Design the former that carries the coil of a potted holding magnet. Datum: the flat floor of a steel ring groove, and its axis; angles count from the leads.

- The groove has a 22 mm pole inside and a 44 mm bore outside. Resin, poured from above, ends 21.5 mm up and must also fill the space below.
- Winding: 1,100 turns of 0.3 mm wire, 22 layers of 50 at 0.34 mm pitch, each layer adding 0.32 mm to the radius, then 0.15 mm of tape. The inner end must come out at the top near 0° without crossing the layers.
- The wound coil is lowered past a sleeve already standing at 0°, 20.7 mm from the axis, 3.2 mm wide and 1.8 mm thick radially.
- Afterwards two joints, 8.5 mm long and 1.8 mm thick, fold down from above to ±42°, 20.4 mm from the axis and 16.25 mm up.
- The coil reaches about 80 °C in free air.
- Yearly need: 10,000.

Thin walls, 80 °C and 10,000 a year point to injection moulding in PBT-GF30. Cavity and core meet halfway up the bore, so it widens by 1° each way from 22.4 mm, 0.2 mm a side clear of the pole. Two slides form the window, and the flanges taper from 1 to 0.8 mm to let them draw.

Fifty turns take 17 mm; the window is 17.5. On a 24.4 mm barrel the taped coil reaches 38.8 mm. The 43.5 mm flanges can therefore be cut back to 39 mm and still cover it: the lower for 8° each side, to pass the sleeve, and the upper for 60°, since the joints end near 54°.

A 1 mm slot in the upper flange brings the inner end out. Three 4 mm notches let resin down and air up. Opposite the leads, a flat 0.5 mm deep keeps the gate's vestige off the bore.

CAD program (build123d, mm):

```python
"""Bobbin."""

import math
from build123d import *

LEAD_IN = 0.3
BOBBIN_H, BOBBIN_BORE, BARREL_D, FLANGE_D = 19.5, 22.4, 24.4, 43.5
FLANGE_ROOT, FLANGE_RIM, ROOT_R = 1, 0.8, 0.25
BORE_DRAFT = 1
NOTCH_D, POUR_NOTCHES = 4, (90, 180, 270)
START_SLOT = 1
GATE_FLAT = 21.25  # from the axis to the flat on the flanges, opposite the leads
CUT_BACK_D, LOWER_CUT_BACK, UPPER_CUT_BACK = 39, 8, 60  # the flanges end at this diameter for so many degrees to each side of the leads
TAIL_Y = 1.1
UP = (0, 0, 1)


def bobbin_bore():
    """Half the section of the bobbin's bore, from the bottom up: drafted from both ends, with a lead-in for the pole."""
    mouth = BOBBIN_BORE / 2 + (BOBBIN_H / 2 - LEAD_IN) * math.tan(math.radians(BORE_DRAFT))
    return [(mouth + LEAD_IN, 0), (mouth, LEAD_IN), (BOBBIN_BORE / 2, BOBBIN_H / 2), (mouth, BOBBIN_H - LEAD_IN), (mouth + LEAD_IN, BOBBIN_H)]


def spool():
    """The bobbin's barrel and flanges, which taper so that the mould's slides draw."""
    window = [(FLANGE_D / 2, BOBBIN_H - FLANGE_RIM), (BARREL_D / 2, BOBBIN_H - FLANGE_ROOT), (BARREL_D / 2, FLANGE_ROOT), (FLANGE_D / 2, FLANGE_RIM)]
    with BuildPart() as plain:
        with BuildSketch(Plane.XZ) as section:
            Polygon(*bobbin_bore(), (FLANGE_D / 2, BOBBIN_H), *window, (FLANGE_D / 2, 0), align=None)
            fillet(section.vertices().group_by(Axis.X)[-2], ROOT_R)
        revolve(axis=Axis.Z)
    return plain.part


def cut_back(angle):
    """What a flange lacks at the leads, to this angle on each side."""
    with BuildSketch() as sector:
        Polygon((0, 0), *[Vector(FLANGE_D, 0).rotate(Axis.Z, turn) for turn in (-angle, 0, angle)], align=None)
        Circle(CUT_BACK_D / 2, mode=Mode.SUBTRACT)
        fillet(sector.vertices().sort_by_distance((0, 0, 0))[:2], NOTCH_D / 4)
    return sector.sketch


plain, lower, upper = spool(), cut_back(LOWER_CUT_BACK), cut_back(UPPER_CUT_BACK)
with BuildPart() as bobbin:
    add(plain)
    # Lower flange: cut back where it passes the standing leads, whose glued sleeve then clocks it
    extrude(lower, amount=FLANGE_ROOT, dir=UP, mode=Mode.SUBTRACT)
    # Upper flange: cut back where the splices fold down, with notches where the resin runs down and the air comes up, and the slot for the start of the wire
    with BuildSketch(Plane.XY.offset(BOBBIN_H)):
        add(upper)
        with Locations(*[Rot(0, 0, angle) * Pos(FLANGE_D / 2, 0) for angle in POUR_NOTCHES]):
            Circle(NOTCH_D / 2)
        with Locations((BARREL_D / 2, TAIL_Y)):
            SlotOverall(FLANGE_D / 2, START_SLOT, align=(Align.MIN, Align.CENTER))
    extrude(amount=-FLANGE_ROOT, mode=Mode.SUBTRACT)
    # Gate flat: a vestige up to 0.5 high stays within the flanges' circle, clear of the cup's bore
    split(bisect_by=Plane.YZ.offset(-GATE_FLAT))

result = bobbin.part
```
